Two of these skins close round ribs to make one tail flap. Everything is measured from the hinge axis, where a 4 mm rod runs through the ribs.

- The flap sits between two fixed end faces 388 mm apart.
- The fixed tail surface ahead is 11 mm thick, and its skins stop 4.5 mm ahead of the axis. A flat web closes it 8 mm ahead.
- The flap's trailing edge must line up with its neighbours, 43 mm behind the axis.
- It swings 25° each way.
- A control horn, 16 x 22.5 mm at its foot, is fixed to the lower face just behind the axis.

Air load is 7 N, spread out. A stalled servo twists the flap with 1 N m. It lives outdoors, in sun and rain. We build 60 aircraft a year with two flaps each, so 240 skins.

Split along its chord plane, the flap becomes two identical halves, so one mould serves all 240. Each half is only 5 mm deep and has no undercut, which suits vacuum forming. ASA stands sun and rain and can be solvent-cemented to its twin.

The nose is an arc of 5 mm radius about the hinge axis. Its gap to the fixed surface therefore stays the same at every angle, with 3 mm left to the web. Two flat flanks run from it to a thin trailing edge, and give the horn a flat seat.

The skin is 386 mm long, 1 mm clear at each end. The wall is 0.9 mm. Once closed, the section encloses about 244 mm², so 1 N m shears it with 1000 / (2 x 244 x 0.9) = 2.3 MPa.

The model, in CadQuery:

```python
"""Flap skin."""

import math
import cadquery as cq

SURFACE_WALL = 0.9
SEAM = 0.09
SURFACE_CHORD = 43
SURFACE_R = 5
END_GAP = 1
PANEL_FROM = 26
PANEL_TO = 414
FLAP_L = PANEL_TO - PANEL_FROM - 2 * END_GAP
sin, cos = (lambda a, f=f: f(math.radians(a)) for f in (math.sin, math.cos))
SURFACE_SLOPE = math.degrees(math.asin((SURFACE_R - SURFACE_WALL) / (SURFACE_CHORD - SURFACE_WALL)))


def surface_body(length, wall=0):
    """A control surface about its hinge: a round nose and two flat flanks."""
    r, end, tip = SURFACE_R - wall, SURFACE_CHORD - SURFACE_WALL, SURFACE_WALL - wall
    lean = (sin(SURFACE_SLOPE), cos(SURFACE_SLOPE))
    section = (
        cq.Workplane("YZ")
        .workplane(offset=-length / 2)
        .moveTo(r * lean[0], r * lean[1])
        .threePointArc((-r, 0), (r * lean[0], -r * lean[1]))
    )
    if tip > 0:
        section = section.lineTo(end + tip * lean[0], -tip * lean[1]).threePointArc(
            (end + tip, 0), (end + tip * lean[0], tip * lean[1])
        )
    else:
        section = section.lineTo(r / lean[0], 0)
    return section.close().extrude(length)


length = FLAP_L

upper_half = (
    cq.Workplane("XY")
    .box(length + 2, 3 * SURFACE_CHORD, 2 * SURFACE_R, centered=(True, True, False))
    .translate((0, 0, SEAM))
)

result = (
    surface_body(length)
    .cut(surface_body(length + 2, SURFACE_WALL))
    .intersect(upper_half)
)
```
